- Holds a 50 W servo inside a robot's closed elbow and lets its belt be tensioned. The motor's heat has to leave mainly through this part.
- Datum: the forearm's roll axis, seen from behind.
- Motor: 40 mm square, 30 mm pilot, two M4 on a 46 mm circle across one diagonal, shaft 17.5 mm long. Its axis is 12 mm to one side and 51.1 mm below the datum.
- Supports: two cast faces, 12 mm wide, each with an M4 thread, 26 mm either side of the motor's axis and 66 mm below the datum.
- Pulley: 37.5 mm across, 10 mm wide, its middle 7 mm ahead of the supports' faces. It must come out together with the motor.
- Belt: the motor has to move 0.6 mm away from the datum and 2 mm toward it.
- Keep 25 mm round the datum free for cables and the driven pulley.
- Peak motor torque: 0.5 N m. Yearly need: 1,500.

Heat decides the material. Over some 20 mm from motor to supports, two feet of 6061, each 14 × 6 mm in section, give 0.02 / (167 × 0.000168) = 0.7 K/W, joints apart. Mild steel would be about three times worse. The belt pulls only 0.5 N m / 19 mm = 26 N, so strength does not matter.

- The plate is 6 mm thick. The pulley then starts 2 mm ahead of it and still sits on 9.5 mm of shaft.
- The outline is a 42 mm wide body on a 64 mm wide foot, with the feet beside the motor's lower edge. The top edge stays 30 mm below the roll axis, or 28 with the belt slack.
- Two upright slots, 4.5 mm wide, give the 2.6 mm of travel.
- A through bore of 30.04 mm takes the motor's pilot. Nothing of the plate lies ahead of the pulley, so all three come out as one.

Outline, bore, slots and holes are milled from one side.

CAD program (build123d, mm):

```python
"""Roll motor plate."""

import math
from collections import namedtuple
from build123d import *

LEAD = 0.5  # lead-in chamfer of seats and spigots
PLAY = 0.04  # a pilot is this much under its bore
PITCH = {2.5: 0.45, 3: 0.5, 4: 0.7, 5: 0.8, 6: 1, 8: 1.25, 10: 1.5}
CLEAR = {3: 3.4, 4: 4.5, 5: 5.5, 6: 6.6, 8: 9}
Servo = namedtuple("Servo", "square corner flange pcd screw screws pilot shaft reach length cap")
SERVO_50 = Servo(40, 53, 5, 46, 4, 2, 30, 8, 17.5, 84, 16)
Belt = namedtuple("Belt", "pitch width teeth driven driver face")  # face: the width of its pulleys
J4_BELT = Belt(3, 6, 75, 40, 40, 10)
J4_MOTOR_Y = 12
J4_PLATE_THICK = 6
J4_EARS = (26, -66)
J4_SLIDE = (-0.6, 2)
POST_WIDTH = 12
UNDER = (Align.CENTER, Align.CENTER, Align.MAX)
WORLD = Location()


def polar(radius, degrees, centre=(0, 0)):
    return centre[0] + radius * math.cos(math.radians(degrees)), centre[1] + radius * math.sin(math.radians(degrees))


def circle_of(place, pcd, count, start=0):
    return [place * Pos(*polar(pcd / 2, start + 360 * k / count)) for k in range(count)]


def raised(places, height):
    return [p * Pos(0, 0, height) for p in places]


Holes = namedtuple("Holes", "places d depth kind", defaults=["plain"])  # plain, blind, reamed, reamed blind, sunk, tapped or tapped through


def drill(*sets):
    """Cuts sets of holes into the part being built. A blind thread has three pitches of core hole under it."""
    for holes in sets:
        with Locations(*raised(holes.places, 0.6)):
            Cylinder(holes.d / 2, holes.depth + 0.6, align=UNDER, mode=Mode.SUBTRACT)
            if holes.kind == "tapped":
                Cylinder((holes.d - PITCH[holes.d]) / 2, holes.depth + 0.6 + 3 * PITCH[holes.d], align=UNDER, mode=Mode.SUBTRACT)
            if holes.kind == "blind":
                with Locations((0, 0, -holes.depth - 0.6)):
                    Cone(0, holes.d / 2, 0.3 * holes.d, align=UNDER, mode=Mode.SUBTRACT)
            if holes.kind == "reamed blind":
                Cylinder(holes.d / 2 - 0.1, holes.depth + 0.6 + 1, align=UNDER, mode=Mode.SUBTRACT)


def turned(points, place=WORLD):
    """A solid of revolution about the z of place, from (radius, z) corners; a third number rounds the corner."""
    with BuildPart() as body:
        with BuildSketch(Plane(place * Plane.XZ.location)):
            add(outline(points))
        revolve(axis=Axis(place.position, Plane(place).z_dir))
    return body.part


def outline(points):
    """A polygon; a third number rounds that corner."""
    corners = [p[:2] for p in points]
    area = sum(a[0] * b[1] - a[1] * b[0] for a, b in zip(corners, corners[1:] + corners[:1]))
    with BuildSketch() as sketch:
        Polygon(*(corners if area > 0 else corners[::-1]), align=None)
        for p in points:
            if len(p) > 2:
                fillet(sketch.vertices().sort_by_distance((*p[:2], 0))[0], p[2])
    return sketch.sketch


def prism(sketch, plane, length, taper=0):
    with BuildPart() as body:
        with BuildSketch(plane):
            add(sketch)
        extrude(amount=length, taper=taper)
    return body.part


def bore(place, *steps):
    """What a boring tool takes from the face at place: (diameter, depth) steps, each with its lead-in."""
    points, top = [(0, 4), (steps[0][0] / 2 + LEAD, 4)], 0
    for d, depth in steps:
        points += [(d / 2 + LEAD, -top), (d / 2, -top - LEAD), (d / 2, -depth)]
        top = depth
    return turned(points + [(0, -top)], place)


def belt_centres(belt):
    """The distance between the pulleys that an endless belt asks for."""
    big, small = (n * belt.pitch / (2 * math.pi) for n in (belt.driven, belt.driver))
    centres = belt.pitch * belt.teeth / 2
    for _ in range(20):
        slant = math.asin((big - small) / centres)
        centres = (belt.pitch * belt.teeth - big * (math.pi + 2 * slant) - small * (math.pi - 2 * slant)) / (2 * math.cos(slant))
    return centres


def leg(hypotenuse, other):
    return math.sqrt(hypotenuse**2 - other**2)


J4_MOTOR_AT = (J4_MOTOR_Y, -leg(belt_centres(J4_BELT), J4_MOTOR_Y))
J4_POSTS = [(J4_MOTOR_Y + s * J4_EARS[0], J4_EARS[1]) for s in (-1, 1)]
J4_PLATE_PILOT = (Pos(*J4_MOTOR_AT, J4_PLATE_THICK), (SERVO_50.pilot + PLAY, J4_PLATE_THICK + 0.4))
J4_PLATE_HOLES = {"motor": Holes(circle_of(J4_PLATE_PILOT[0], SERVO_50.pcd, SERVO_50.screws, 135), SERVO_50.screw, J4_PLATE_THICK, "tapped through")}


def roll_plate_outline():
    (y, z), half = J4_MOTOR_AT, SERVO_50.square / 2 + 1
    ear, low, high = J4_EARS[0] + POST_WIDTH / 2, J4_EARS[1] - 7, J4_EARS[1] + 7
    corners = [(ear, low, 5), (ear, high, 4), (half, high, 3.5), (half, z + half, 3)]
    return outline([(y + s * across, *rest) for s in (1, -1) for across, *rest in corners[::s]])


def roll_plate_slots():
    with BuildSketch() as slots:
        with Locations(*[(y, z - sum(J4_SLIDE) / 2) for y, z in J4_POSTS]):
            SlotCenterToCenter(J4_SLIDE[1] - J4_SLIDE[0], CLEAR[4], rotation=90)
    return slots.sketch


with BuildPart() as plate:
    add(prism(roll_plate_outline(), Plane.XY, J4_PLATE_THICK))
    add(prism(roll_plate_slots(), Plane.XY, J4_PLATE_THICK), mode=Mode.SUBTRACT)
    add(bore(*J4_PLATE_PILOT), mode=Mode.SUBTRACT)
    drill(*J4_PLATE_HOLES.values())

result = plate.part
```
